Design the motor shaft of a robot's wrist joint: 3,070 rpm, up to 0.5 N m. A Ø10 cable tube runs through it and turns separately. These sit on it, with z from the wave generator's outer face:

- seal carrier, steel, bore 13, wall 2 mm, pressed on with 0.04 mm: −7 to −2.5
- wave generator, bore 14 with a 0.4 mm flat: 0 to 5, held from below by a 1 mm circlip
- seal track, bore 15: 5 to 10
- ball bearings 15 × 24 × 5: 10 to 15, and 32 to 37 with a 1.2 mm snap ring above
- magnet ring, bore 26: 18 to 30, slid on from the wave generator's end
- brake disc, square bore 13: 47 to 49
- encoder ring, square bore 13 with corners rounded to Ø13.8: 51 to 53

The stator leaves room up to Ø30 beside the magnets. The bearing seats must run true to the wave generator's. 3,600 a year.

Because parts go on from both ends, the diameters step down both ways from one collar. It is Ø28, only 0.8 mm thick, and stops the magnet ring at z = 30.

The bore is Ø11, half a millimetre clear of the cable tube all round. That leaves about 1 mm of wall at the nose and under the square. Torque is no trouble: 0.5 N m gives some 2 MPa there. The pressed carrier is. 0.04 / 13 × 210 GPa, shared between its 2 mm wall and the nose's 1 mm, puts about 430 MPa into the nose, and 460 at its bore, so I choose 42CrMo4.

The shaft is turned, and the seats for carrier, wave generator and both bearings are ground in one holding, so they run true to each other. Above the second bearing it drops to Ø14.8, and the bearing slides freely until it meets its seat. A milled flat drives the wave generator. One milled square, 12.94 mm across, drives both brake disc and encoder ring, which rests on a shoulder at z = 51.

CAD program (build123d, mm):

```python
"""Small rotor shaft."""

import math
from build123d import *

PILOT_PLAY = 0.06  # H7/f7, off the spigot
GLUE_PLAY = 0.06
BEARING_GRIP = 0.01
PRESS_GRIP = 0.03  # H7/r6
NOSE_GRIP = 0.04  # H7/u6: 0.015 at the least
LEAD_IN = 0.5
O_RING_SQUEEZE = 0.25
EDGE = 0.3
FLANGE_RIM = 3
FLANGE_PLATE = 3.5  # leaves 3.2 under the skirt for a spanner
SEAM_WIDTH, SEAM_GAP = 4, 0.3  # the rubber ring, and its gap to the flange
RUBBER = 1.2  # rings and bands
SKIRT_LIP = 0.6  # centres the rubber ring
SLIDE_WALL = 1
SPACER_PILOT = 3
PILOT_LIP = 3  # of the spacer round the roller bearing, and of the front shield round the spline
CAN_WALL = 1.25
REAR_PLATE = 6
SHIELD_WEB = 1  # between the lip seal and the fixed bearing
CLAMP_RING = (5.5, 1)
WAVE_HEIGHT = (1.7, 1)  # free and fitted, over the floating bearing
CAM_GAP = 1  # from wave generator to front shield
SNAP_RING = (1.5, 1.2, 0.35)  # wide, thick, depth of its groove
NOSE = (-7, -2.5)  # of the rotor shaft, for the seal sleeve: from, to
TUBE_SEAL_W = 3
MAGNET_OVERHANG, MAGNET_COLLAR = 2, 0.8
FLAT = 0.4  # driving flats of rotor shaft and cable tube
BRAKE_SPIGOT, BRAKE_FOOT = 1.5, 3
CODE_RING, CODE_HUB, CODE_GAP = 2, 0.5, 0.5
READER, READ_HEAD = 1, 1
SINK_PLATE = 2
PAD = (0.5, 0.4, 150)  # thermal pad: free and fitted thickness, degrees that it spans
SLEEVE = 4
BOARD = 1.6
GUARD = 1
GROMMET_LIP = 1.2
WIRE_GRIP, BUSH_HEAD = 2.5, 0.5
CAP_SEAT = 7  # screw seats below the crown
JOINT_SIZES = dict(
    name=("Large", "Middle", "Small"),
    radius=(58.5, 47.5, 37),
    blend=(61, 51.5, 41),  # where the crotch runs out, along both axes
    face=(-68.5, -59.5, -49.5),  # the output flange's seat
    rim=(42, 36, 28),  # the slanted rim, on the axis
    slant=(20, 20, 22.5),
    crown=(74, 68, 63.5),
    cap_screw_r=(50.5, 42, 30.5),
    cap_angles=((45, 135, 225, 315), (45, 135, 225, 315), (60, 180, 300)),
    # housing and ports
    wall=(3.5, 3.5, 3.5),
    web=(7.5, 7.5, 6.5),
    barrel_r=(48, 39, 28.5),  # at the web
    gusset=(12, 0, 0),  # how far the two outer ribs run out up the wall
    rib_angles=((90, 135, 180, 225, 270), (90, 135, 180, 225, 270), (120, 180, 240)),
    lug_angles=((20, 90, 180, 270, 340), (20, 90, 180, 270, 340), (25, 120, 240, 335)),
    port_bore=(95, 73, 56),
    port_ring=(9, 9, 7),
    seam_r=(52, 41, 31.3),
    seam_bolts=((12, 4, 12), (10, 4, 12), (8, 3, 10)),  # count, thread, length
    spigot_d=(105, 85, 64),
    link_screws=((12, 5, 12), (10, 4, 10), (8, 4, 10)),
    # crossed roller bearing, with width and bolt circles to order
    roller_d=(65, 53, 37),
    roller=(5, 3.5, 2),
    roller_h=(15, 13, 11),
    roller_thread=(6.5, 5, 5),
    output_r=(25, 21, 14.5),
    output_screws=((12, 5, 12), (10, 4, 10), (6, 3, 8)),
    # strain wave set, with bore, pilot collar and bolt circles to order
    frame=(25, 20, 14),
    ratio=(120, 100, 80),
    gear_d=(85, 70, 50),  # roller bearing, circular spline and stator alike
    gear_bore=(20, 16, 11),
    spline_w=(10, 7.5, 6),
    gear_r=(37.5, 31, 22.5),
    gear_screws=((12, 4, 40), (12, 3, 35), (8, 2.5, 30)),
    cup_d=(63.5, 50.8, 35.6),
    cup_length=(32, 29, 24),
    cup_way=(67, 54, 39),  # the spline's collar, and the bore of the gear room's O-rings
    cord=(1, 1, 0.6),
    groove_w=(1.5, 1.5, 1),
    cup_boss=((48, 4), (39, 3), (27.5, 3)),
    cup_r=(18, 14.5, 10),
    cup_screws=((10, 6, 12), (10, 5, 10), (10, 3, 8)),
    # motor and shaft
    stack=(13, 10, 8),
    winding=(5.5, 5, 4),
    stator_bore=(63, 51, 35),
    rotor_bore=(51, 40, 26),
    bearing_code=(6805, 6804, 6802),
    journal=(25, 20, 15),
    bearing_d=(37, 32, 24),
    bearing_w=(7, 7, 5),
    track_d=(28, 24, 18),
    seal_d=(35, 32, 24),
    seal_w=(4, 4, 3),
    circlip=((22.9, 1.2), (18, 1.2), (13.4, 1)),  # DIN 471: groove, thickness
    front_plate=(4, 3, 3),
    rear_shoulder=(1.5, 1.5, 2),
    wave_washer=((4, 0.35, 36), (4, 0.3, 37), (3, 0.25, 18)),  # waves, strip, newtons as fitted
    square=(21, 17, 13),  # across the flats that drive brake disc and motor code ring
    ring_seat=(23, 18.5, 13.8),
    shaft_bore=(14, 14, 11),
    nose_d=(18, 18, 13),
    # cable tube with its seal and bearing
    tube_d=(13, 13, 10),
    tube_bore=(10, 10, 7),
    tube_seal_d=(19, 19, 14),
    tube_bearing_code=(6701, 6701, 679),
    tube_bearing=((12, 18, 4), (12, 18, 4), (9, 14, 4.5)),
    # brake, encoders, heat sink, boards and wires
    brake_r=(28, 27, 19),
    brake_h=(16, 11, 11),
    code_r=(19, 16, 12),
    electrics=("Arm", "Arm", "Wrist"),
    small_thread=(3, 3, 2.5),
    pillar_r=(32, 32, 22.5),
    leg_w=(20, 20, 17),
    leg_screw_angle=(11, 11, 13),  # beside the board's screw
    pad_r=(26.5, 26.5, 18.5),
    board_r=(37.5, 37.5, 26.5),
    board_hole=(22, 22, 17.5),
    plug_r=(27, 27, 17),
    motor_plug_r=(33, 33, 22.5),
    plug_pitch=(3.5, 3.5, 2.5),
    plug_pin=(1.7, 1.7, 1.2),
    plug_w=(6, 6, 5),
    plug_h=(16, 16, 14),
    lead_r=(35, 31.5, 21.5),
    lead_d=(2, 1.8, 1.4),
    wire_way=(50.3, 41.5, 31.3),
    # ratings: N m at the joint, degrees a second
    rated=(126, 56, 14),
    peak=(200, 107, 30),
    speed=(150, 180, 230),
)


class JointSize:
    """One column of JOINT_SIZES, with the levels that stack up from the output flange."""

    def __init__(s, column):
        vars(s).update({key: row[column] for key, row in JOINT_SIZES.items()})
        s.bore_r = s.gear_d / 2
        s.pilot = s.output_screws[1]  # as deep as the screws' heads
        s.hub_d = s.gear_bore + 4
        s.bearing = (s.journal, s.bearing_d, s.bearing_w)
        s.tube_end = s.tube_bearing[0]
        s.bush_d = s.tube_d - 1.5
        s.shaft_end = s.journal - 1
        s.shaft_neck = s.journal - 0.2
        s.spacer_r = s.bore_r + 2
        s.can_r = s.bore_r + CAN_WALL
        s.lug_r = s.bore_r + 4.5
        s.brake_screw_r = s.brake_r - 3
        s.reader_r = s.brake_r - EDGE
        s.sink_r = s.pillar_r + s.small_thread + 1
        s.side_plug_r = s.board_r - 4
        s.slide_r = s.radius - RUBBER - SLIDE_WALL
        s.gland = s.cord * (1 - O_RING_SQUEEZE)
        s.hub_step = round(2 * (s.hub_d - 2 * s.gland)) / 2
        s.clamp_r = s.bearing_d / 2 + CLAMP_RING[0]
        s.skirt = s.face + FLANGE_RIM + SEAM_GAP + SEAM_WIDTH - SKIRT_LIP
        s.roller_z = s.face + FLANGE_PLATE
        s.roller_top = s.roller_z + s.roller_h
        s.cup_z = s.roller_top - 1
        s.gear_top = s.cup_z + s.cup_length
        s.web_top = s.gear_top - s.spline_w
        s.web_z = s.web_top - s.web
        s.spacer_top = s.web_z + SPACER_PILOT
        s.tube_seal_z = s.web_top + NOSE[0] - TUBE_SEAL_W
        s.front_z = s.gear_top + s.seal_w + SHIELD_WEB
        s.front_top = s.front_z + s.bearing_w
        s.rotor_z = s.front_top + CLAMP_RING[1] + 2
        s.stack_z = s.rotor_z + MAGNET_OVERHANG
        s.barrel_step = s.gear_top - PILOT_LIP - LEAD_IN
        s.rotor_top = s.stack_z + s.stack + MAGNET_OVERHANG
        s.rear_z = s.rotor_top + s.rear_shoulder
        s.rear_top = s.rear_z + s.bearing_w
        s.deck = s.rear_top + WAVE_HEIGHT[1] + BRAKE_SPIGOT
        s.lug_top = s.deck - REAR_PLATE
        s.barrel_top = s.lug_top - 3
        s.motor_ring_z = s.deck + s.brake_h + CODE_GAP
        s.reader_z = s.motor_ring_z + CODE_RING + CODE_GAP + READ_HEAD
        s.pillar = round(s.reader_z - s.deck - BRAKE_FOOT)
        s.output_ring_z = s.reader_z + READER + READ_HEAD + CODE_GAP
        s.sink_z = s.output_ring_z + CODE_RING + CODE_HUB
        s.pad_z = s.sink_z + SINK_PLATE
        s.board_z = s.pad_z + PAD[1]
        s.board_top = s.board_z + BOARD
        s.guard_z = s.board_top + SLEEVE
        s.tube_length = s.sink_z + s.tube_bearing[2] + LEAD_IN - s.face
        s.bush_z = s.face - s.pilot - BUSH_HEAD
        s.grommet_top = s.guard_z + GUARD + GROMMET_LIP
        s.liner = s.guard_z - GROMMET_LIP - EDGE - s.bush_z - WIRE_GRIP
        s.seat = s.crown - CAP_SEAT


LARGE, MIDDLE, SMALL = map(JointSize, range(3))


def eased(corners):
    """A closed outline from corners (r, z), (r, z, chamfer) or (r, z, "R", radius).

    Gives (r, z, radius of the arc that ends there; positive turns left)."""
    out = []
    for before, (r, z, *ease), after in zip(corners[-1:] + corners, corners, corners[1:] + corners[:1]):
        here = Vector(r, z)
        come, go = (here - Vector(*before[:2])).normalized(), (Vector(*after[:2]) - here).normalized()
        if not ease:
            out.append((r, z, 0))
            continue
        turn = math.atan2(come.cross(go).Z, come.dot(go))
        radius = math.copysign(ease[1], turn) if ease[0] == "R" else 0
        reach = radius * math.tan(turn / 2) if radius else ease[0]
        start, end = here - come * reach, here + go * reach
        out += [(start.X, start.Y, 0), (end.X, end.Y, radius)]
    return out


def half_section(corners):
    points = eased(corners)
    with BuildSketch(Plane.XZ) as sketch:
        with BuildLine():
            for start, (r, z, radius) in zip(points[-1:] + points, points):
                if radius:
                    RadiusArc(start[:2], (r, z), -radius)
                else:
                    Line(start[:2], (r, z))
        make_face()
    return sketch.sketch


def ring_profile(inner, outer, low, high):
    return [(inner, low), (outer, low), (outer, high), (inner, high)]


def ring_section(inner, outer, low, high):
    return half_section(ring_profile(inner, outer, low, high))


def shaft_ends(s):
    """The wave generator's flat and the brake's square, from and to; z = 0 is the wave generator's outer face."""
    return (NOSE[1], s.spline_w - CAM_GAP), (s.deck + s.brake_h - 4 - s.web_top, s.motor_ring_z + CODE_RING - s.web_top)


def shaft_seats(s):
    """What is ground in one holding, as diameter, from and to: the seats of seal sleeve, wave generator and both bearings."""
    (low, cam), _ = shaft_ends(s)
    front, rear, collar = (z - s.web_top for z in (s.front_top, s.rear_z, s.rear_top + 2.5))
    journal, step = s.journal + BEARING_GRIP, cam + LEAD_IN  # the track ring overhangs the step
    return (s.nose_d + NOSE_GRIP, *NOSE), (s.shaft_end + PRESS_GRIP, low, step), (journal, step, front), (journal, rear, collar)


def rotor_shaft_profile(s, stock=0):
    (nose, tip, _), (end, low, _), (journal, cam, front), (_, rear, collar) = ((d / 2 + stock, *span) for d, *span in shaft_seats(s))
    bore, shoulder, neck = s.shaft_bore / 2, s.journal / 2 + 1.4, s.shaft_neck / 2
    seat, ring = (s.rotor_bore - GLUE_PLAY) / 2, (s.ring_seat - GLUE_PLAY / 2) / 2
    rotor, rotor_top, step = (z - s.web_top for z in (s.rotor_z, s.rotor_top, s.motor_ring_z))
    stop, stop_top = s.rotor_bore / 2 + 1, rotor_top + MAGNET_COLLAR
    return [
        (bore, tip), (nose, tip, EDGE), (nose, low), (end, low, 0.2), (end, cam), (journal, cam, 0.25), (journal, front),
        (shoulder, front), (shoulder, rotor), (seat, rotor, LEAD_IN), (seat, rotor_top), (stop, rotor_top), (stop, stop_top),
        (shoulder, stop_top), (shoulder, rear), (journal, rear), (journal, collar), (neck, collar + LEAD_IN),
        (neck, step), (ring, step), (ring, step + CODE_RING, EDGE), (bore, step + CODE_RING),
    ]


def shaft_grooves(s):
    """For the circlip under the wave generator and the snap ring over the floating bearing: inner and outer radius, from, to."""
    _, thick, deep = SNAP_RING
    z = s.rear_top - s.web_top
    return (s.circlip[0] / 2, s.journal, -s.circlip[1] - 0.1, 0), (s.journal / 2 - deep, s.journal, z, z + thick + 0.05)


s = SMALL

(low, cam), (brake, top) = shaft_ends(s)
with BuildPart() as piece:
    revolve(half_section(rotor_shaft_profile(s)), Axis.Z)
    for groove in shaft_grooves(s):
        revolve(ring_section(*groove), Axis.Z, mode=Mode.SUBTRACT)
    with Locations((s.shaft_end / 2 - FLAT, 0, low)):
        Box(2, s.journal, cam - low, align=(Align.MIN, Align.CENTER, Align.MIN), mode=Mode.SUBTRACT)
    with BuildSketch(Plane.XY.offset(brake)):
        Circle(s.journal)
        Rectangle(s.square - PILOT_PLAY, s.square - PILOT_PLAY, mode=Mode.SUBTRACT)
    extrude(amount=top - brake, mode=Mode.SUBTRACT)

result = piece.part
```
